We need the sprung plate of a trim die. It clamps a copper strip before the punches cut, steadies them, and strips them afterwards. From the die's middle, x along the strip: eight punches 11 x 1 mm stand at x -21, y ±3.09, ±11.91, ±18.09 and ±26.91; five of 11 x 2.8 at x 21, y 0, ±15 and ±30. They have 0.01 a side in the die. Pins of 3 pass at (±49, ±34) and (7, -34), guide pins of 7.994 at (±41, ±50). Four springs for 16 mm holes, at (±11, ±46), press with 1,250 N together. The plate hangs on four shoulder screws with M5 threads, at (±26, ±52). Package bodies, 7.5 wide at y ±7.5 and ±22.5, rise 1.05 over the strip. Track rails, 75 apart inside, rise 2.8 over it. The punch plate comes within 22.8 of the strip. Make 40 a year, for 20 million strokes each.

The plate guides the punches, so its play must be smaller than the die's. Punch windows have 0.005 mm a side and the guide pins 0.003; together that is 0.008, under the die's 0.01. The guide holes are therefore lapped to between 8.000 and 8.002, which makes 0.009 at most; H7 would allow 8.015, and 0.0155 in all. To keep those fits over 20 million strokes it is tool steel D2, milled soft, hardened and ground, with the windows and fits wire-eroded after that and the guide holes lapped last. Rounds of 0.4 diameter in the window corners free the punches' square edges. Four grooves, 8 wide and 1.3 deep, clear the package bodies by 0.25 a side and 0.25 above. They open into the eight narrow windows. At 7.8 wide they would stop 0.005 short of them, which would leave foils of hard steel 1.3 high that would break off into the die. A pad 74 wide and 4 deep reaches down between the rails, so the 120 wide upper part passes 1.2 above them. That part has the guide holes, four M5 threads for the shoulder screws it hangs on, and spring pockets 10 deep. Each pocket keeps a 4 mm floor for 1,250 / 4 = 312 N. At 18 thick in all, 4.8 stay free under the punch plate.

The part in FreeCAD (millimetres):

```python
"""Trim stripper."""

import FreeCAD as App
import Part
from FreeCAD import Vector
import math


def grid(across, along, x=0, y=0):
    """The four corners of a rectangle about (x, y)."""
    return [(x + i * across / 2, y + j * along / 2) for i in (-1, 1) for j in (-1, 1)]


def pair(across, along, x=0, y=0):
    """Two points opposite each other about (x, y)."""
    return [(x - across / 2, y - along / 2), (x + across / 2, y + along / 2)]


def row(count, pitch, middle=0):
    """Evenly spaced values about a middle."""
    return [middle + (k - (count - 1) / 2) * pitch for k in range(count)]


WIRE_RELIEF = 0.4
CENTRE = [(0, 0)]
INDEX = 14
ROW_PITCH = 15
ROWS, LEAD_ROWS = row(4, ROW_PITCH), row(5, ROW_PITCH)  # packages, and the leads between them
PILOT_Y = 34
DIE = (112, 100)
DIE_PAD = 74
STRIPPER_T = 18
STRIPPER_PAD = 4
TOOL_PLATE, TOOL_PLATE_R = (DIE[0], 120), 14  # stripper and punch plate
STRIPPER_BOLTS = grid(52, 104)
DIE_SPRINGS = grid(22, 92)
STRIPPER_GUIDES, STRIPPER_PIN = grid(82, 100), (8, 40, 11)  # diameter, length and head
STRIPPER_PLAY = 0.005
DIE_SPRING_HOLE = 16
SPRING_POCKET = 10
SENSE_X = 3.5 * INDEX  # a sensing pin before the first station and one behind the last watch both ends of a strip
PILOTS, SENSING_PINS = pair(2 * SENSE_X, 0, 0, PILOT_Y) + [(INDEX / 2, -PILOT_Y)], pair(2 * SENSE_X, 0, 0, -PILOT_Y)
DAMBAR_X, CROP_X = -1.5 * INDEX, 1.5 * INDEX  # stations of the trim die
RELIEF_W, RELIEF_H = 7.8, 1.3  # the die's grooves for the package bodies; their width places the comb punches
GROOVE_W = 8  # the stripper's own grooves, which open into the comb punches' windows
CUT_PLAY = 0.01  # a side, 5% of the strip
COMB = (11, 1)
CROP_PUNCH = (11, 2.8)
COMB_ROWS = [y + side * (RELIEF_W / 2 + CUT_PLAY + COMB[1] / 2) for y in ROWS for side in (-1, 1)]
TRIM_STATIONS = [(DAMBAR_X, COMB_ROWS, COMB), (CROP_X, LEAD_ROWS, CROP_PUNCH)]


def slab(size, z0, z1, r=0, at=CENTRE):
    """Rectangles with corners of radius r, extruded from z0 to z1."""
    slabs = []
    for x, y in at:
        box = Part.makeBox(size[0], size[1], z1 - z0, Vector(x - size[0] / 2, y - size[1] / 2, z0))
        if r:
            upright = [e for e in box.Edges if e.BoundBox.ZLength > (z1 - z0) / 2]
            box = box.makeFillet(r, upright)
        slabs.append(box)
    return slabs


def bore(body, z, points, d, depth):
    return body.cut([Part.makeCylinder(d / 2, depth, Vector(x, y, z - depth)) for x, y in points])


def ream(body, z, points, d, depth):
    """Holes to H7, but the guide holes to between 8.000 and 8.002."""
    return bore(body, z, points, d, depth)


def tap_through(body, z, points, m, depth):
    return bore(body, z, points, m, depth)


def window(body, size, z0, z1, at):
    """Eroded openings for square-cornered tools."""
    a, b = size[0] / 2, size[1] / 2
    r = WIRE_RELIEF / 2
    k = r / math.sqrt(2)
    # start, middle and end of the relief at each corner, counterclockwise
    corners = [
        ((a, b - r), (a + k, b + k), (a - r, b)),
        ((-a + r, b), (-a - k, b + k), (-a, b - r)),
        ((-a, -b + r), (-a - k, -b - k), (-a + r, -b)),
        ((a - r, -b), (a + k, -b - k), (a, -b + r)),
    ]
    tools = []
    for x, y in at:
        reliefs = [[Vector(x + u, y + v, z0) for u, v in corner] for corner in corners]
        edges = []
        for i, relief in enumerate(reliefs):
            edges.append(Part.Arc(*relief).toShape())
            edges.append(Part.LineSegment(relief[2], reliefs[(i + 1) % 4][0]).toShape())
        tools.append(Part.Face(Part.Wire(edges)).extrude(Vector(0, 0, z1 - z0)))
    return body.cut(tools)


def package_grooves(body, z0, z1):
    return body.cut(slab((DIE[0], GROOVE_W), z0, z1, at=[(0, y) for y in ROWS]))


def punch_windows(body, stations, t, play):
    for x, rows, (length, width) in stations:
        body = window(body, (length + play, width + play), 0, t, [(x, y) for y in rows])
    return body


def stripper_blank():
    pad = slab((DIE[0], DIE_PAD), 0, STRIPPER_PAD)[0]
    body = pad.fuse(slab(TOOL_PLATE, STRIPPER_PAD, STRIPPER_T, TOOL_PLATE_R)[0]).removeSplitter()
    body = package_grooves(body, 0, RELIEF_H)
    body = ream(body, STRIPPER_T, PILOTS + SENSING_PINS, 3, STRIPPER_T)
    body = ream(body, STRIPPER_T, STRIPPER_GUIDES, STRIPPER_PIN[0], STRIPPER_T - STRIPPER_PAD)
    body = bore(body, STRIPPER_T, DIE_SPRINGS, DIE_SPRING_HOLE, SPRING_POCKET)
    return tap_through(body, STRIPPER_T, STRIPPER_BOLTS, 5, STRIPPER_T - STRIPPER_PAD)


plate = stripper_blank()
plate = punch_windows(plate, TRIM_STATIONS, STRIPPER_T, 2 * STRIPPER_PLAY)

result = plate
Part.show(result)
```
